Under a washing drone hangs a level carrier for its water and camera units. Positions are (x, y) in mm from the aircraft's centre, front at -y.

- Hung from four posts, M4: (±56, -184), (±70, -8).
- Water valve on top, M4: (±11, -37), (±11, 1). Its hose plug, 25.4 across corners, passes at (0, -15).
- Pipe saddle on top, 3 mm screws: (±15, -136).
- Dosing valve below, M3: (-79, -58), (-61, -58). Its 6 mm tube rises, slanting, at (-70, -102).
- Camera box below, 94 x 52, centred at (0, -259). 3 mm screws: (±37, -279), (28, -257), (-3, -257), (-12, -236), (-12, -225).
- Two 11.1 mm tank posts pass at (±98, 19.5) and need steadying sideways.
- Jet recoil: 125 N rearward, 19 mm above the top face. A metal bridge bolted underneath carries the hose.
- Spray must not collect.
- 250 a year, light.

With the hose on its own bridge, this plate only places things and takes the recoil. That tips the water valve with 125 N x 19 mm = 2.4 N m, or 62 N on each of two pairs of screws, 38 mm apart. Phenolic laminate, 2.5 mm thick, is light and enough for that. It is routed from sheet, which needs no tool for 250 a year.

The outline follows the fixings: 98 mm wide over the camera, 192 mm at the valves. At the rear two ears reach out round the tank posts. Their 11.4 mm holes leave 0.15 mm all round, so each post is steadied but can still slide through.

A 28 mm hole passes the hose plug, and a 12 mm hole gives the slanting tube room. Three 44 mm openings in free areas let water through and save weight. There are two further 12 mm holes at (±58, -162). All corners are rounded to 8 mm.

CAD program (build123d, mm):

```python
"""Payload plate."""

from build123d import *

UP = (0, 0, 1)
SIDES = (1, -1)
CLEAR_M3 = 3.4
CLEAR_M4 = 4.5
PAYLOAD_T = 2.5
INLET_Y = -15
PAYLOAD_EDGE = [(40, -287), (49, -275), (49, -218), (68, -181), (96, -114), (96, -6)]
PAYLOAD_EAR = [(110, 6), (110, 32), (86, 32), (78, 10)]  # braces the tank's post
PAYLOAD_POSTS = [(s * x, y) for x, y in ((56, -184), (70, -8)) for s in SIDES]
DRAIN_D, PAYLOAD_DRAINS = 44, [(0, -88), (56, -58), (56, -112)]
TIE_HOLES = [(s * 58, -162) for s in SIDES]
TANK_POST_D = 11.112
WATER_SCREWS = [(s * 11, INLET_Y + y) for y in (-22, 16) for s in SIDES]
INLET_HOLE = 28
SADDLE_Y, SADDLE_SCREW = -136, 15
CAMERA_Y = -259
CAMERA_X = -12
CAMERA_EAR, CAMERA_HANGER = (CAMERA_X, -225), (-3, -257)
CAMERA_SCREWS = [*[(s * 37, CAMERA_Y - 20) for s in SIDES], (28, CAMERA_HANGER[1]), (CAMERA_X, -236), CAMERA_EAR]
VALVE_AT, VALVE_SCREW, DOSE_HOLE = (-70, -58), 9, (-70, -102)
TANK_FRONT = 26
TANK_PLAY = 1
HANGER_T = 11
TANK_POST_X = 98
HANGER_BACK = TANK_FRONT - TANK_PLAY
TANK_POSTS = [(s * TANK_POST_X, HANGER_BACK - HANGER_T / 2) for s in SIDES]


def both_sides(half, axis=1):
    """A closed outline from its half; axis is the coordinate that changes sign."""
    return [*half, *[tuple(-v if i == axis else v for i, v in enumerate(p)) for p in reversed(half)]]


def outline(points, plane=Plane.XY):
    """A sketch through corners (u, v) or (u, v, radius)."""
    if sum(a[0] * b[1] - b[0] * a[1] for a, b in zip(points, [*points[1:], points[0]])) < 0:
        points = points[::-1]
    with BuildSketch(plane) as sketch:
        with BuildLine():
            Polyline([p[:2] for p in points], close=True)
        make_face()
        for u, v, radius in (p for p in points if len(p) == 3):
            fillet(sketch.vertices().sort_by_distance((u, v, 0))[0], radius)
    return sketch.sketch


def sized(points, d):
    return [(p, d) for p in points]


VALVE_SCREWS = [(VALVE_AT[0] + s * VALVE_SCREW, VALVE_AT[1]) for s in SIDES]
SADDLE_SCREWS = [(s * SADDLE_SCREW, SADDLE_Y) for s in SIDES]
WATER_HOLES = sized(PAYLOAD_POSTS[2:] + WATER_SCREWS, CLEAR_M4) + [((0, INLET_Y), INLET_HOLE)]
PAYLOAD_HOLES = (WATER_HOLES + sized(PAYLOAD_POSTS[:2], CLEAR_M4) + sized([*CAMERA_SCREWS, CAMERA_HANGER, *VALVE_SCREWS, *SADDLE_SCREWS], CLEAR_M3) + [(DOSE_HOLE, 12)]
                 + sized(PAYLOAD_DRAINS, DRAIN_D) + sized(TIE_HOLES, 12) + sized(TANK_POSTS, TANK_POST_D + 0.3))


def payload_outline():
    return outline(both_sides([(x, y, 8) for x, y in PAYLOAD_EDGE + PAYLOAD_EAR], 0))


sketch = payload_outline()
thickness = PAYLOAD_T
holes = PAYLOAD_HOLES

with BuildPart() as plate:
    extrude(sketch, thickness, dir=UP)
    with BuildSketch():
        for (x, y), d in holes:
            with Locations((x, y)):
                Circle(d / 2)
    extrude(amount=thickness, mode=Mode.SUBTRACT)

result = plate.part
```
